A towing vehicle's hitch bracket bolts to the rear of a welded steel hull, and this part must carry its load into that hull; 50 are needed a year. The hull's rear wall is only 4 mm thick and flat from 380 to 660 mm above ground, 740 mm wide, with two upright 6 mm walls running forward behind it at 248 to 254 mm either side of the centre line. Four M16 bolts, 115 mm either side of the centre and 450 and 570 mm above ground, reach 16.6 mm past the bracket's front face, and the carts pull aft with up to 6.7 kN at 295 mm above ground, outdoors in all weathers.

The 4 mm wall can't hold M16 threads or take the pull in bending, so the pad has to provide the threads and reach stiffer steel. It is a plate of S355, laser-cut, tapped and welded to the hull, then powder-coated with it.

At 530 mm wide it reaches 11 mm past both upright walls, which take the load. It is 170 mm high, from 425 to 595 mm above ground. The pull lies below the bolts and tips the bracket about the pad's top edge: 6.7 kN x 300 mm, which puts about 6.7 kN on each lower bolt.

The thickness of 18 mm takes the bolts' 16.6 mm and leaves 1.4 mm before the hull's wall, so they clamp without bottoming. Corners are rounded at 20 mm, so the weld runs round without a sharp turn.

The model, in CadQuery:

```python
"""Hitch pad, drawn lying flat: x runs across from the centre line, y up from the ground, and z aft from the hull's rear wall.

HITCH_BOLTS gives each hole's place across, there called y, and its height above ground, there called z.
"""

import cadquery as cq

HITCH_PAD = (530, 170)
HITCH_PAD_T = 18
HITCH_PAD_Z = 510
HITCH_BOLTS = [(y, z) for y in (-115, 115) for z in (450, 570)]


pad = (
    cq.Workplane("XY")
    .center(0, HITCH_PAD_Z)
    .rect(*HITCH_PAD)
    .extrude(HITCH_PAD_T)
    .edges("|Z")
    .fillet(20)
)
pad = pad.cut(cq.Workplane("XY").pushPoints(HITCH_BOLTS).circle(16 / 2).extrude(HITCH_PAD_T))

result = pad
```
